A piercing needle must be held in a plastic union nut, joined to a liquid line and wired to a level sensor. Design the fitting at its upper end.

Heights are from the nut's inner floor, up positive:

- The floor is 6 mm thick, with a hole of 5.1 mm. Above it the nut's cavity is 6.8 mm wide.
- The needle, stainless 316, comes from below: 2.5 mm outside, 1.5 mm bore.
- A soft ferrule, 4.8 mm across, presses down from above and must seal at 2 bar. The passage needs at least 0.6 mm, and little dead volume.
- Piercing pushes the needle up with 44 N, at most 80 N. This must go into the nut, never into the ferrule.
- A ring tag, bore 5.3 mm and 0.8 mm thick, must make contact under the nut and be free to face any way before it is fixed.
- At full stroke a plate with a 7 mm eye stands 11.8 mm below the floor.

Plasma and rinse touch it. 150 a year.

Stainless 316 matches the needle, stands up to plasma and conducts the level signal. The part is turned in two chuckings.

A flat head, 6.6 mm across and 2 mm high, rests on the nut's floor, and the ferrule seals on its top. An M5 stem goes down through the floor. A thin nut on it bears up against the plastic, so the piercing force passes there and not into the ferrule. The ring tag goes under that nut and a second thin nut locks it, facing where the lead needs it. Two nuts picked at 2.5 mm (the standard allows 2.7) and the tag add up to 5.8 mm, just down to the plate. The stem's last 1.7 mm enters the eye.

The needle is silver soldered into a socket 2.6 mm wide and 10.5 mm deep. At 80 N the joint sees 80 / (π × 2.5 × 10.5) = 1 MPa. Above the needle the bore narrows to 0.8 mm, which keeps the dead volume small.

The part in CadQuery (millimetres):

```python
"""Needle collar. The nut's inner floor lies at z = -25, with z up."""

import cadquery as cq

COLLAR_D, COLLAR_Z, COLLAR_STEM_Z, COLLAR_BORE = 6.6, (-25, -23), -38.5, 0.8
NEEDLE_D = 2.5
NEEDLE_Z = (-168, -28)


def spun(profile):
    """Revolves a profile of (diameter, z) about the z axis."""
    points = [(d / 2, z) for d, z in profile]
    return cq.Workplane("XZ").polyline(points).close().revolve(360, (0, 0), (0, 1))


socket = NEEDLE_D + 0.1
collar = spun([
    (socket, COLLAR_STEM_Z),
    (4, COLLAR_STEM_Z),
    (5, COLLAR_STEM_Z + 0.5),
    (5, COLLAR_Z[0]),
    (COLLAR_D, COLLAR_Z[0]),
    (COLLAR_D, COLLAR_Z[1]),
    (COLLAR_BORE, COLLAR_Z[1]),
    (COLLAR_BORE, NEEDLE_Z[1]),
    (socket, NEEDLE_Z[1]),
])

result = collar
```
